We need the upper frame half of a servo-driven camera mount. Datum: tilt axis z, inner face z 0, outside +z, camera end +x, airframe +y; mm.

- On the axis: bearing 8 × 12 × 3.5, 0.5 proud of the inner face, pressed in; its gear, 23.8 across, z −4.2 to −1, is then pressed into it from inside. A 4.5 washer passes from outside.
- At x −21.85: drive gear, 23.8 across, z −4.5 to −2; its 6.4 journal reaches z 2.1. Load 17 N.
- Lower wall top z −10, stepping down to z −11.6 behind x −39.8, y 6.35 to 11.75; dowel 1.5 at (−12, 10), 3 proud.
- Standoff ends: (−35.5, −8.8), z 0; (−36.4, 9.2), z −7.6. M3 screws above.
- Servo's rear face x −38.4; tab screw's head top z −12.8.
- M3 inserts x −24.8, z 2, ending y ±12.35. Airframe hole 5, 4 deep, at x −42.2, z 0.8, +y side.
- Camera sweeps radius 13.4 below z −5.4.

A thumb may press 50 N on the outside, over the axis. Yearly need: 300, without tooling.

Both gear axes depend on this plate, so the bearing seat and the 6.7 mm journal bore are made in one PETG filament print. It prints on its outer face, legs up, and needs no mould.

The seat is 3 mm deep. Eight ribs crush by 0.1 mm on the outer ring, and a relief keeps the inner ring free. Beside the hub the spoke pockets go right through, so an anvil can back the inner ring while the gear is pressed in. Without it the force would go through the balls.

Two legs reach down to the lower wall, with a window between them where the drive gear's teeth run. They are scooped 0.4 mm clear of the gear and to radius 14 round the camera. The front leg takes the dowel.

The plate is 6 mm thick. Its pockets are 4.4 mm deep, but only 2.2 mm over the two seats. The thumb's 50 N acts 12.5 mm ahead of the front leg's inner edge and bends the plate with 625 N mm. As the leg stands on one side, the plate twists too, so this needs a test.

The part in CadQuery (millimetres):

```python
"""Gear plate. Its inner face is z = 0.

The constants in _Z and _ZS, and WINDOW_TOP, are heights from the lower plate's outer face, 36.5 below that.
"""

from math import hypot, sqrt
import cadquery as cq

WIDTH = 23.5
SIDE = WIDTH / 2
REAR = -41
IDLER_T = 6.5
GAP = 30
PLATE_T = 6
PLATE_Z = IDLER_T + GAP
REAR_CHAMFER = 1.8
LEAD_IN = 0.3
SPOKES = 12
SPOKE_W = 1
HUB_R = 3.7
RIM_R = 10.8
POCKET_DEPTH = 4.4
SHALLOW_DEPTH = 2.2  # over a seat
SEAT_WALL = 1.6  # from the bearing or the journal to the deep pockets; the bores' room takes up to 0.2 of it
POCKET_CORNER = 0.5
TRUSS = [
    [(-18, -10.8), (-8.5, -10.8), (-13.5, -1.4)],
    [(-20, 9.5), (-19.5, -9.5), (-14.5, 0)],
    [(-27.4, -4.6), (-21, -4.6), (-21, 4.6), (-27.4, 4.6)],
    [(-28.5, -8.5), (-28.5, 8.5), (-33.2, 0)],
]
RIB_D, RIB_TIP = 1.2, 0.8
CRUSH = 0.1  # on each rib
RIB_ROOM = 0.2  # between the ribs
BEARING_D = 12
SEAT_DEPTH = 3
RELIEF_D, RELIEF_DEPTH = 10.8, 0.4
PIVOT_RIBS = 8
SLIDING_PLAY = 0.3  # on the diameter of a printed bore
ACCESS_D = 5  # passes the camera's M2 screw with its washer
SWEEP_R = 14  # clears the corners of its square body
MODULE = 1.15
TEETH = 19  # on each gear
CENTRES = MODULE * TEETH
TIP_D = 23.8  # of both gears; the contact ratio is 1.34
GEAR_ROOM = 0.4
JOURNAL_D, JOURNAL_L = 6.4, 2.6
SERVO_L = 22.6
SERVO_W = 12.1
SERVO_X = -CENTRES
SERVO_FRONT = SERVO_W / 2
SERVO_BACK = SERVO_FRONT - SERVO_L
SERVO_PLAY = 0.3
WALL_Y = SERVO_W / 2 + SERVO_PLAY
LEG_FRONT = -9.6
SPLIT_Z = 26.5
STEP_L = 1
STEP_H = 1.4
WINDOW_REAR, WINDOW_FRONT, WINDOW_TOP, WINDOW_BEVEL = -30.5, -15.5, 35, 0.8
LEG_FILLET = 2
BACK_T = SERVO_X + SERVO_BACK - SERVO_PLAY - REAR  # the back wall, behind the servo
BACK_FOOT_Z = 24.3  # of the gear plate's part, just over the tab's screw
POST_W = 4.8
DOWEL_AT = (-12, 10)
DOWEL_HOLE_D = 1.55
DOWEL_IN_LEG = 3.6
HEX_AF, HEX_PLAY = 4.5, 0.3
OPEN_X, OPEN_Y = -35.5, -8.8
CLOSED_X, CLOSED_Y = -36.4, 9.2
SHORT_L, SHORT_Z = 20, 8.9
SLIT_W = 2.2
M3_CLEAR = 3.4
HEAD_ROOM = 6.2
TOP_SINK = 1.2
INSERT_X, INSERT_Z, INSERT_PITCH = -24.8, 4.5, 34
INSERT_ZS = [INSERT_Z, INSERT_Z + INSERT_PITCH]
INSERT_D = 5.3
INSERT_BODY_D = 4.8
INSERT_COLLAR = 1
INSERT_PROUD = 0.2  # of the rim round it
INSERT_HOLE_DEPTH = 5
SWELL_R, SWELL_L = 3.4, 6
PAD_H = 0.6
SQUARE = 31.5
SQUARE_X, SQUARE_Z = -42.2, 5.8
SQUARE_HOLE_D = 5
SQUARE_HOLE_DEPTH = 4
EAR_R, EAR_Y, EAR_CORNER = 3.8, 6.7, 3


def wheel_pockets(inner_r, depth, outer_r=RIM_R):
    """The gaps between the spokes of a nose, from one radius out to another; at the rim their corners are round."""
    top = (0, 0, PLATE_T)
    wheel = cq.Workplane("XY", origin=top).circle(outer_r).circle(inner_r).extrude(-depth)
    spoke = cq.Workplane("XY", origin=top).center(SIDE / 2, 0).rect(SIDE, SPOKE_W).extrude(-depth)
    for k in range(SPOKES):
        wheel = wheel.cut(spoke.rotate((0, 0, 0), (0, 0, 1), k * 360 / SPOKES))
    if outer_r == RIM_R:
        wheel = (
            wheel.edges("|Z")
            .filter(lambda e: hypot(e.Center().x, e.Center().y) > RIM_R - 0.1)
            .fillet(POCKET_CORNER)
        )
    return wheel


def truss_pocket(corners, depth):
    return (
        cq.Workplane("XY", origin=(0, 0, PLATE_T))
        .polyline(corners)
        .close()
        .extrude(-depth)
        .edges("|Z")
        .fillet(POCKET_CORNER)
    )


def turned(x, profile):
    """A profile of radii and heights, turned about the upright axis at x."""
    return cq.Workplane("XZ", origin=(x, 0, 0)).polyline(profile).close().revolve(360, (0, 0, 0), (0, 1, 0))


leg_h = PLATE_Z - SPLIT_Z
lintel = PLATE_Z - WINDOW_TOP
insert_z = INSERT_ZS[1] - PLATE_Z
ear_z = SQUARE_Z + SQUARE - PLATE_Z

plate = (
    cq.Workplane("XY", origin=(REAR, 0, 0))
    .box(-REAR, WIDTH, PLATE_T, centered=(False, True, False))
    .edges("<X and >Z")
    .chamfer(REAR_CHAMFER)
    .union(cq.Workplane("XY").circle(SIDE).extrude(PLATE_T))
)

# Upper part of the wall: two legs, with the drive gear's window between them
wall = (
    cq.Workplane("XZ", origin=(0, SIDE, 0))
    .moveTo(REAR, 0)
    .lineTo(REAR, -leg_h - STEP_H)
    .lineTo(REAR + STEP_L, -leg_h - STEP_H)
    .lineTo(REAR + STEP_L, -leg_h)
    .lineTo(WINDOW_REAR, -leg_h)
    .lineTo(WINDOW_REAR, -lintel)
    .lineTo(WINDOW_FRONT, -lintel)
    .lineTo(WINDOW_FRONT, -leg_h)
    .lineTo(LEG_FRONT, -leg_h)
    .lineTo(LEG_FRONT, -LEG_FILLET)
    .tangentArcPoint((LEG_FILLET, LEG_FILLET))
    .close()
    .extrude(SIDE - WALL_Y)
)
bevels = (
    cq.Workplane("XY", origin=(0, 0, -leg_h))
    .pushPoints([(WINDOW_REAR, SIDE), (WINDOW_FRONT, SIDE)])
    .polygon(4, 2 * WINDOW_BEVEL)
    .extrude(leg_h - lintel)
)
plate = plate.union(wall).cut(bevels)

# Upper part of the back wall; its foot drops in behind the servo
back_w = WALL_Y + POST_W / 2
foot_h = PLATE_Z - BACK_FOOT_Z
plate = plate.union(
    cq.Workplane("XY", origin=(REAR, -POST_W / 2, -leg_h)).box(BACK_T, back_w, leg_h, centered=False)
).union(
    cq.Workplane("XY", origin=(REAR, -POST_W / 2, -foot_h)).box(BACK_T, back_w - LEAD_IN, foot_h, centered=False)
)

# The legs are scooped round the drive gear and the camera's sweep
plate = plate.cut(
    cq.Workplane("XY", origin=(SERVO_X, 0, -lintel)).circle(TIP_D / 2 + GEAR_ROOM).extrude(-leg_h)
).cut(cq.Workplane("XY").circle(SWEEP_R).extrude(-leg_h))

# The short standoff's hexagon, open through both faces of the wall, with a lead-in on its front and rear flats
mouth = (CLOSED_X, CLOSED_Y, -leg_h)
pocket_h = SHORT_Z + SHORT_L - SPLIT_Z
hexagon = (
    cq.Workplane("XY", origin=mouth)
    .polygon(6, HEX_AF + HEX_PLAY, circumscribed=True)
    .extrude(pocket_h)
)
slit = cq.Workplane("XY", origin=mouth).rect(SLIT_W, 2 * (CLOSED_Y - WALL_Y)).extrude(pocket_h)
lead_ins = (
    cq.Workplane("XZ", origin=mouth)
    .rarray(HEX_AF + HEX_PLAY, 1, 2, 1)
    .polygon(4, 2 * LEAD_IN * sqrt(2))
    .extrude(HEX_AF / 4, both=True)
)
plate = plate.cut(hexagon).cut(slit).cut(lead_ins)

plate = plate.copyWorkplane(cq.Workplane("YX", origin=(*DOWEL_AT, -leg_h))).cskHole(
    DOWEL_HOLE_D, DOWEL_HOLE_D + 2 * LEAD_IN, 90, DOWEL_IN_LEG
)

# Upper ear
ear = (
    cq.Workplane("XY", origin=(SQUARE_X - EAR_R, EAR_Y, ear_z - EAR_R))
    .box(2 * EAR_R, SIDE - EAR_Y, PLATE_T - ear_z + EAR_R, centered=False)
    .edges("|Y and <X and >Z")
    .fillet(EAR_CORNER)
    .edges("|Y and <X and <Z")
    .fillet(EAR_R)
)
plate = (
    plate.union(ear)
    .copyWorkplane(cq.Workplane("ZX", origin=(SQUARE_X, SIDE, ear_z)))
    .hole(SQUARE_HOLE_D, SQUARE_HOLE_DEPTH)
)

# A swelling along the open side's insert, a raised rim round each, and their holes
rim_h = PAD_H - INSERT_PROUD
plate = plate.union(
    cq.Workplane("XZ", origin=(INSERT_X, -SIDE, insert_z)).circle(SWELL_R).extrude(-SWELL_L)
)
for plane, y in (("XZ", -SIDE), ("ZX", SIDE)):
    edge = cq.Workplane(plane, origin=(INSERT_X, y, insert_z))
    rim = cq.Solid.makeCone(SWELL_R, SWELL_R - rim_h, rim_h, edge.plane.origin, edge.plane.zDir)
    plate = (
        plate.union(cq.Workplane(obj=rim))
        .copyWorkplane(edge.workplane(offset=PAD_H))
        .cboreHole(INSERT_BODY_D, INSERT_D, INSERT_COLLAR, INSERT_HOLE_DEPTH)
    )

# Standoff screws; the wall side's is half sunk
plate = (
    plate.copyWorkplane(cq.Workplane("XY", origin=(OPEN_X, OPEN_Y, PLATE_T)))
    .hole(M3_CLEAR)
    .copyWorkplane(cq.Workplane("XY", origin=(CLOSED_X, CLOSED_Y, PLATE_T)))
    .cboreHole(M3_CLEAR, HEAD_ROOM, TOP_SINK)
)

# Ribbed seat for the outer ring, relief for the inner ring, and the way to the camera screw
seat_r = BEARING_D / 2 + RIB_ROOM
plate = plate.cut(
    turned(
        0,
        [
            (0, 0),
            (seat_r + LEAD_IN, 0),
            (seat_r, LEAD_IN),
            (seat_r, SEAT_DEPTH),
            (RELIEF_D / 2, SEAT_DEPTH),
            (RELIEF_D / 2, SEAT_DEPTH + RELIEF_DEPTH),
            (ACCESS_D / 2, SEAT_DEPTH + RELIEF_DEPTH),
            (ACCESS_D / 2, PLATE_T),
            (0, PLATE_T),
        ],
    )
)

# Crush ribs, which end in a lead-in
rib_r = (BEARING_D + RIB_D) / 2 - CRUSH
rib = turned(
    rib_r,
    [
        (0, LEAD_IN),
        (RIB_D / 8, LEAD_IN),
        (RIB_D / 2, LEAD_IN + RIB_TIP),
        (RIB_D / 2, SEAT_DEPTH),
        (0, SEAT_DEPTH),
    ],
)
for k in range(PIVOT_RIBS):
    plate = plate.union(rib.rotate((0, 0, 0), (0, 0, 1), k * 360 / PIVOT_RIBS))

# The journal's bore, with a lead-in at its mouth
bore_r = (JOURNAL_D + SLIDING_PLAY) / 2
plate = plate.cut(
    turned(SERVO_X, [(0, 0), (bore_r + LEAD_IN, 0), (bore_r, LEAD_IN), (bore_r, JOURNAL_L), (0, JOURNAL_L)])
)

# Spoked wheel and truss; the wheel's pockets and the triangles step down outside the two seats
plate = plate.cut(wheel_pockets(HUB_R, SHALLOW_DEPTH))
for corners in TRUSS:
    plate = plate.cut(truss_pocket(corners, SHALLOW_DEPTH))
plate = plate.cut(wheel_pockets(BEARING_D / 2 + SEAT_WALL, POCKET_DEPTH))
journal_wall = cq.Workplane("XY", origin=(SERVO_X, 0, 0)).circle(JOURNAL_D / 2 + SEAT_WALL).extrude(2 * PLATE_T)
for corners in TRUSS:
    if len(corners) == 3:
        plate = plate.cut(truss_pocket(corners, POCKET_DEPTH).cut(journal_wall))
# Next to the hub they go through, so that a pronged anvil backs the inner ring when the gear is pressed in
plate = plate.cut(wheel_pockets(HUB_R, PLATE_T, RELIEF_D / 2))

result = plate
```
